- Holds a small glowing flower in front of its LED sheet on a roof sign, and keeps the light from spilling out at the side.
- Yearly need: 200, one for each sign.
- Datum: the flower's centre.
- Flower, bonded to the front: a disc of 27 mm radius with six petals. Each petal is a disc of 17.1 mm radius, centred 27.9 mm from the datum, the first straight up. It is 12 mm thick.
- LED sheet, bonded to the back: the same shape, with petals of 20.1 mm radius.
- The flower's back is 8 mm in front of the sheet.
- Load: the flower's own weight, some 80 g.
- Indoors, warmed slightly by the LEDs.

At this size the window matters most: every millimetre of rim takes light from a flower only 90 mm across. So the rim reaches just 2.5 mm under the petals. With some 80 g to carry, a bonded strip that runs all the way round is ample.

Outside, the part follows the LED sheet, 3 mm beyond the petals and 96 mm from tip to tip. The rim is therefore 5.5 mm wide at the petals. Between them it widens to about 10 mm, which stiffens the ring where the flower is narrowest.

I cut it by laser from 8 mm black acrylic. One layer sets the distance to the LEDs, black stops the light at the side, and the same cement bonds it to the acrylic flower. It has no screw holes, which would show from the front.

The part in build123d (millimetres):

```python
"""Sign flower backing."""

from build123d import *

BACKING_T = 10
LED_T = 2
FACE_LAND = 2.5
RIM_T = BACKING_T - LED_T
SIGN_FLOWER_D = 90


def flower(d, t, border=0):
    with BuildPart() as piece:
        with BuildSketch():
            Circle(0.3 * d)
            with PolarLocations(0.31 * d, 6, 90):
                Circle(0.19 * d + border)
        extrude(amount=t)
    return piece.part


shape = flower(SIGN_FLOWER_D, RIM_T, 3)
window = flower(SIGN_FLOWER_D, RIM_T, -FACE_LAND)

with BuildPart() as backing:
    add(shape)
    add(window, mode=Mode.SUBTRACT)

result = backing.part
```
